- A navigation receiver is soldered to a larger board by four pins along its rear edge only. This part supports its free front end.
- Datum: middle of the pin row on the larger board's top face; x right, y rear.
- Receiver board: underside 5 mm up, from x = -13.7 to 12.7 and y = -33.7 to 1.3.
- Under it hang a shield can (x -6.6 to 5.6, y -22.2 to -6.2) and a round cell (centre -9.5, -27.2, diameter 6.8). Keep 2 mm from both.
- Receiver and antenna weigh about 18 g together, with their weight near mid-length.
- Normal handling in a classroom; 200 a year.

Held by its pins alone, the receiver is a 34 mm cantilever, and every touch on the antenna would bend the solder joints. A support far from the pins relieves them most.

I put a foam block at (5.7, -29.1), in the front right corner. There it stands 3.9 mm in front of the shield can and 5.8 mm beside the cell.

It is 12 x 6 mm and 5 mm high, exactly the gap, so it neither lifts the receiver nor leaves it hanging. With the weight near mid-length, it carries roughly 0.1 N on 72 mm², about 1.4 kPa, which hardly compresses it.

Foam gives way to small differences in pin height, where a rigid post would strain the joints. The block is laser cut from 5 mm self-adhesive sheet and sticks to both boards. Its corners have a 1 mm radius.

CAD program (CadQuery, mm):

```python
"""Receiver foam. The origin is the middle of its underside, at (5.7, -29.1, 0) from the middle of the pin row."""

import cadquery as cq

GUARD_CORNER = 1
GPS_LIFT = 5
GPS_FOAM = (12, 6)
size = GPS_FOAM
thickness = GPS_LIFT

pad = (
    cq.Workplane("XY")
    .rect(*size)
    .extrude(thickness)
    .edges("|Z")
    .fillet(GUARD_CORNER)
)

result = pad
```
